When an autoclave's lid is shut, this block under its rear edge presses a switch that tells the controller so. Datum: z = 0 on the underside of the lid's base plate, y toward the rear, lid shut.

- Base plate: 3 mm aluminium with a 2.3 mm hole at (0, -6) for a tapping screw and a 4.4 mm hole at (0, 39).
- Switch plunger: 3 mm across, upright, at (0, 5). Free, its tip is at z = -19.5; it must be pressed to z = -22. It bottoms at -23.5.
- The hinge axis runs along x at y = 31, z = -54, so the block also slides about 3 mm across the tip as it presses.
- The cabinet's edge is at y = -8 and z = -15; stay behind it below that height.
- A few newtons; drips and ethanol.
- Visible with the lid open. 1,500 a year.

The one size that counts is the height of the pressing face. At z = -22 it pushes the plunger 2.5 mm and leaves 1.5 mm before it bottoms.

The force is small and the part is seen, so it is a hollow ABS moulding with a 2.5 mm floor, 50 x 48 mm, open at the top where the base plate closes it. Even walls keep the pressing face flat, and the sides lean 1.5 degrees for the mould.

A tab 40 mm wide reaches forward under the plate and takes the screw. It is only 2.5 mm thick, so it passes above the cabinet's edge, while the deep body starts at y = 0, behind it. A peg rises from the floor through the plate's second hole. With the screw it stops the block from turning, and one screw is enough.

Five shallow grooves cross the underside. The first begins at y = 7.2, clear of the plunger and its slide.

CAD program (CadQuery, mm):

```python
"""Switch block. With the lid shut it presses the lid switch behind the deck."""

import cadquery as cq

ROOT_R = 1.25
CAP_WALL = 2.5
PEG_D = 4
LINER_T = 3
BLOCK_X, BLOCK_Y, BLOCK_W, BLOCK_L, BLOCK_H = -191, 229, 50, 48, 22


def drafted(shape, centre, depth, angle):
    """A flat shape drawn from z = 0 down to -depth, narrowing by angle."""
    return cq.Workplane("XY").center(*centre).placeSketch(shape).extrude(depth, taper=angle).mirror("XY")


def panel_shape(width, height, radius):
    return cq.Sketch().rect(width, height).vertices().fillet(radius)


BLOCK_SCREW = (BLOCK_X, BLOCK_Y - 6)

floor = CAP_WALL - BLOCK_H

# The block and its screw tab, with a radius where the tab meets the wall
body = drafted(panel_shape(BLOCK_W, BLOCK_L, 3.5), (0, BLOCK_L / 2), BLOCK_H, 1.5)
body = body.union(drafted(panel_shape(BLOCK_W - 10, 13, 2), (0, -4.5), CAP_WALL, 1.5))
body = (
    body.edges(cq.selectors.BoxSelector((-BLOCK_W / 2, 0.01, -CAP_WALL - 0.1), (BLOCK_W / 2, 0.1, -1)))
    .filter(lambda edge: edge.Length() > 1)
    .fillet(ROOT_R)
)

# The drafted pocket, whose floor meets the walls with a radius
room = drafted(panel_shape(BLOCK_W - 5, BLOCK_L - 5, 2), (0, BLOCK_L / 2), -floor, 1.5)
body = body.cut(room.faces("<Z").edges().fillet(ROOT_R))

# Grooves across the underside
grooves = (
    cq.Workplane("XY", origin=(0, BLOCK_L / 2, -BLOCK_H))
    .rarray(1, 8, 1, 5)
    .rect(BLOCK_W - 10, 1.5)
    .extrude(0.4)
)
body = body.cut(grooves)

# The peg, with a rounded foot
peg = (
    cq.Workplane("XY", origin=(0, BLOCK_L - 9, floor))
    .circle((PEG_D + 0.4) / 2)
    .extrude(LINER_T - floor, taper=0.7)
)
body = (
    body.union(peg)
    .edges(cq.selectors.NearestToPointSelector((0, BLOCK_L - 9, floor)))
    .fillet(ROOT_R)
)

# The screw hole
screw_hole = (
    cq.Workplane("XY", origin=(0, BLOCK_SCREW[1] - BLOCK_Y, 0))
    .circle(3.2 / 2)
    .extrude(-CAP_WALL)
)
result = body.cut(screw_hole)
```
